- Rear upright of an aircraft's fin. It carries the rudder's hinges and part of the tailplane's load.
- Datum: the fuselage's back, on the spar's rear face; heights run up the spar.
- Fin skins leave about 20 mm of width at the foot and 12 mm at 363 mm, where the fin ends.
- Below the datum, a plywood arch stands against the rear face, from 7 to 33 mm down.
- At the top, a metal lug 41 mm deep and 13 wide lies against the front face.
- Three hinge shanks, 4.5 mm, pass at 115, 210 and 315 mm.
- The rudder's round nose turns 1.3 to 2 mm behind the spar.
- The head takes 165 N up or down and 13 N·m of roll.
- One per aircraft, 12 a year.

The spar is a narrow strip with holes, loaded across its width, so it is laser-cut from 6 mm 7075. At the lower head screw it is 12.7 mm wide with a 4.5 mm hole. There 13 N·m / 154 mm³ gives about 85 MPa, before the countersink takes a little more. Plywood of that width would be left with very little strength around the hole.

The edges taper with the skins, less a glue line. A 20 mm wide foot reaches 30 mm below the fuselage's back, with an M5 thread for a screw through the arch.

The head has two M4 holes, at 332 and 355 mm. They are countersunk, because the rudder's nose passes only 1.4 mm behind and would strike a raised head. The three hinge holes are 4.65 mm, which leaves room for adhesive round each shank.

The model, in CadQuery:

```python
"""Fin rear spar. Its foot is screwed to the arch, its head to the top plate's rear lug, by screws that lie flush under the rudder's nose.
x runs up the spar from the datum's height; y = 0 is the middle of the thickness, and the rear face lies at y = -3."""

import math
import cadquery as cq

BOND = 0.12  # glue line
CLEAR = {4: 4.5}  # clearance holes
PLY = 6

HINGE_GAP, TRAILING_EDGE = 0.005, 0.009  # shares of the chord
ROOT = 401  # chord at y = 0
TAPER = 0.37  # chord lost a millimetre of span
THICK = 0.105
COVE = 0.72  # share of the chord ahead of the control surfaces
WALL = 1.95
REAR_LUG_SCREWS = (355, 332)
ARCH_SCREW = -20
SUNK_HEAD = 8.96
HINGES = (115, 210, 315)
HINGE_D = 4.5  # of its shanks
HINGE_PLAY = 0.15


def chord(y):
    return ROOT - TAPER * y


def unit(t):
    """The upper side of the aerofoil of chord 1: t runs from 0 at the nose to 1 at the trailing edge."""
    u = t * t
    half = 5 * THICK * (0.2969 * t - 0.126 * u - 0.3516 * u ** 2 + 0.2843 * u ** 3 - 0.1015 * u ** 4)  # NACA four-digit thickness
    return u - COVE, half


def outward(t):
    (x0, z0), (x1, z1) = unit(t - 1e-5), unit(t + 1e-5)
    run = math.hypot(x1 - x0, z1 - z0)
    return (z0 - z1) / run, (x1 - x0) / run


def point(t, y, inset):
    (x, z), (nx, nz) = unit(t), outward(t)
    inset *= math.hypot(1, TAPER * (x * nx + z * nz))
    return x * chord(y) - inset * nx, z * chord(y) - inset * nz


def solve(f, low, high):
    """Where the rising function f passes zero."""
    for _ in range(26):
        middle = (low + high) / 2
        low, high = (low, middle) if f(middle) > 0 else (middle, high)
    return middle


def height(y):
    """Half the spar's width between the skins, at its rear face."""
    inset = WALL + BOND
    return point(solve(lambda t: point(t, y, inset)[0], 0, 1), y, inset)[1]


def axes(origin, slope):
    ahead = (cq.Vector(0, ROOT / TAPER, 0) - origin).normalized()
    up = cq.Vector(math.cos(slope), 0, math.sin(slope)).cross(ahead)
    return cq.Plane(origin, ahead.cross(up), up)


def hinge_spots():
    """Where the hinges' shanks pass the spar: station and height."""
    r = 0.47 * 2 * unit(math.sqrt(COVE))[1]  # the rudder's nose radius at chord 1
    x = HINGE_GAP + r
    slope = math.asin((r - TRAILING_EDGE / 2) / (1 - COVE - x))
    flank = axes(cq.Vector(x + r * math.sin(slope), 0, -r * math.cos(slope)) * ROOT, slope)
    hinge = axes(flank.toWorldCoords((0, 0, r * ROOT)), 0)
    spots = [hinge.toWorldCoords((-r * chord(y) - PLY / 2, y, 0)) for y in HINGES]
    return [(p.y, p.z) for p in spots]


low, high = 1, 363.5
outline = [
    (low, -height(low)),
    (high, -height(high)),
    (high, height(high)),
    (low, height(low)),
    (-30, 10),
    (-30, -10),
]

result = (
    cq.Workplane("XZ")
    .polyline(outline)
    .close()
    .extrude(PLY / 2, both=True)
    .faces("<Y")
    .workplane(origin=(0, 0, 0))
    .pushPoints(hinge_spots())
    .hole(HINGE_D + HINGE_PLAY)
    .pushPoints([(ARCH_SCREW, 0)])
    .hole(5)
    .pushPoints([(y, 0) for y in REAR_LUG_SCREWS])
    .cskHole(CLEAR[4], SUNK_HEAD, 90)
)
```
